Design the short axle on the driven side of the drone's camera cradle. It is fixed to a cradle plate and turns with it.

All distances run outward from the plate's outer face. The plate is 1.52 mm thick, with an 8.2 mm hole on the axis and three M3 clearance holes at radius 7.5 mm; M3 × 5 screws come through from inside. A bearing, 8 mm bore and 5 mm wide, starts at 4.5 mm, flush with its fixed housing. A belt pulley with an 8 mm bore follows from 9.5 to 23 mm, with its set screw at 13.5 mm and its belt at 19.5 mm. A second bearing of the same size starts at 26.5 mm. The belt pulls with 90 N and delivers 2.4 N m at peak. A shutter lead in a 3.9 mm sleeve must pass along the axis. It's used outdoors. 150 a year.

Two bearing seats, a flange and a hole for the lead, all on one axis, make this a turned part. Stainless 303 turns well and needs no coating that would spoil the 8 mm fits.

A spigot fills the plate's thickness and centres the stub. The flange is 22 mm across and 3.5 mm thick, which is just what the M3 × 5 screws have left after the plate. A 10 mm shoulder, 1 mm long, bears on the inner ring only and keeps the flange off the fixed housing.

From there the shaft is 8 mm out to 32 mm and passes through both bearings. With the belt between them, 90 N bends it by about 0.5 N m, or 10 MPa, even with the 4 mm bore for the lead. A 0.5 mm deep flat runs from 10 to 16.5 mm. It takes the pulley's set screw and leaves both bearing seats round.

CAD program (build123d, mm):

```python
"""Drive stub. On the right; it carries the pulley between two bearings."""

import math
from build123d import *

PLATE = 1.52
M3 = 3
SHAFT_D, SHAFT_BORE, SHAFT_FLAT, SHOULDER_D = 8, 4, 0.5, 10
BEARING_W = 5
PULLEY_HUB_W = 5
PULLEY_NOSE = 1.5
STUB_FLANGE_D, STUB_FLANGE_T, STUB_SHOULDER, STUB_L, DRIVE_STUB_L, STUB_SCREW_R = 22, 3.5, 1, 19, 32, 7.5
BOTTOM = (Align.CENTER, Align.CENTER, Align.MIN)


def polar(radius, angle, across=0, origin=(0, 0)):
    """The point radius along a line at that angle, and across to its left."""
    c, s = math.cos(math.radians(angle)), math.sin(math.radians(angle))
    return (origin[0] + radius * c - across * s, origin[1] + radius * s + across * c)


def half_section(points):
    """The half section (radius, z) of a round piece."""
    with BuildSketch(Plane.XZ) as section:
        Polygon(*points, align=None)
    return section.sketch


STUB_SCREWS = [polar(STUB_SCREW_R, a) for a in (90, 210, 330)]
SET_SCREW_Z = PULLEY_NOSE + PULLEY_HUB_W / 2
STUB_SEAT = STUB_FLANGE_T + STUB_SHOULDER
STUB_FLAT, DRIVE_FLAT = ((STUB_SEAT + BEARING_W + 0.5, end) for end in (STUB_L, STUB_SEAT + BEARING_W + SET_SCREW_Z + 3))
length = DRIVE_STUB_L
flat = DRIVE_FLAT

r, bore, flange, shoulder = SHAFT_D / 2, SHAFT_BORE / 2, STUB_FLANGE_D / 2, SHOULDER_D / 2
with BuildPart() as shaft:
    revolve(half_section([(bore, -PLATE), (r - 0.4, -PLATE), (r, 0.4 - PLATE), (r, 0), (flange, 0), (flange, STUB_FLANGE_T), (shoulder, STUB_FLANGE_T),
                          (shoulder, STUB_SEAT), (r, STUB_SEAT), (r, length - 0.4), (r - 0.4, length), (bore, length)]), Axis.Z)
    with Locations(*STUB_SCREWS):
        Hole(M3 / 2)
    with Locations((SHAFT_D - SHAFT_FLAT, 0, flat[0])):
        Box(SHAFT_D, SHAFT_D, flat[1] - flat[0], align=BOTTOM, mode=Mode.SUBTRACT)

result = shaft.part
```
